- Large spur gear between the shoulder motor of a robot arm and its 60:1 reducer. Ten a year.
- Pinion: 24 teeth, module 1.5, 61.5 mm away. Its teeth span from 2 mm beyond the reducer shaft's end to 22 mm behind it.
- Shaft: 30 mm with 0.02 mm of play, and a key 8 mm wide, 16 mm long, standing 3 mm out.
- Measured from the shaft's end, a snap ring bears at 4 mm and a shoulder 38 mm across at 24 mm. The ring is 33.6 mm across.
- A wall stands 5 mm beyond the shaft's end.
- It must go on by hand: press force would damage the reducer's bearings.
- Load: 42 N m peak, either way, at up to 1,750 rpm, in oil.

The centre distance and the pinion give 58 teeth: 1.5 × (58 + 24) / 2 = 61.5 mm. The gear is turned from 100 mm bar, hobbed and keyed. Case-hardening steel gives hard flanks on a tough core.

The peak torque makes 42 / 0.0435 = 966 N at the teeth. They are 20 mm wide, and the pinion's stand out 2 mm on each side, so the full width always meshes. On the key the pressure is 42 / 0.015 / (16 × 3) = 58 N/mm².

The snap ring needs room, but the wall is near. I therefore sink a recess of 48 mm diameter and 4 mm depth in the outer face, so that the ring lies within the gear's width. A hub of the same diameter stands out 4 mm on the other side, which keeps the full 20 mm of bore between ring and shoulder.

CAD program (CadQuery, mm):

```python
"""A2 gear. The reducer's shaft ends at z = -74, and z runs from there toward the reducer."""

import math
import cadquery as cq


def polar(r, angle):
    return r * math.cos(math.radians(angle)), r * math.sin(math.radians(angle))


MODULE, BACKLASH = 1.5, 0.1
RING_SUNK = 4
A2_TEETH_Z = (-74, -54)
A2_HUB_R = 24

teeth = 58
shaft = 30
keyway = (8, shaft / 2 + 3.3)  # keyway: width, and reach from the axis

z0, z1 = A2_TEETH_Z
r, start, end = shaft / 2, z0 + RING_SUNK, z1 + RING_SUNK
tip_radius = MODULE * (teeth + 2) / 2

pitch_r = MODULE * teeth / 2
base_r, root_r, over_r = pitch_r * math.cos(math.radians(20)), pitch_r - 1.25 * MODULE, pitch_r + 1.2 * MODULE


def involute(r):
    a = math.acos(min(base_r / r, 1))
    return math.tan(a) - a


def half_gap(r):
    return math.degrees((math.pi * MODULE / 4 + BACKLASH / 2) / pitch_r - involute(pitch_r) + involute(r))


def flank(side):
    return [polar(r, 180 / teeth + side * half_gap(r)) for r in (max(base_r, root_r + 0.2), pitch_r, over_r)]


def foot(side):
    return polar(root_r, 180 / teeth + side * 0.85 * half_gap(root_r))


blank = (
    cq.Workplane("XZ")
    .polyline([
        (r, start + 0.5), (r + 0.5, start),
        (A2_HUB_R, start), (A2_HUB_R, z0),
        (tip_radius, z0), (tip_radius, z1),
        (A2_HUB_R, z1), (A2_HUB_R, end),
        (r + 0.5, end), (r, end - 0.5),
    ])
    .close()
    .revolve(360, (0, 0, 0), (0, 1, 0))
)

low, high = flank(-1), flank(1)
gap = (
    cq.Workplane("XY", origin=(0, 0, z0))
    .moveTo(*foot(-1))
    .lineTo(*low[0])
    .threePointArc(low[1], low[2])
    .lineTo(*high[2])
    .threePointArc(high[1], high[0])
    .lineTo(*foot(1))
    .close()
    .extrude(z1 - z0)
    .val()
)
gaps = cq.Workplane("XY").polarArray(0, 0, 360, teeth).eachpoint(lambda loc: gap.moved(loc), True)

key = cq.Workplane("XY").box(keyway[1], keyway[0], 400, centered=(False, True, True))

result = blank.cut(gaps).cut(key)
```
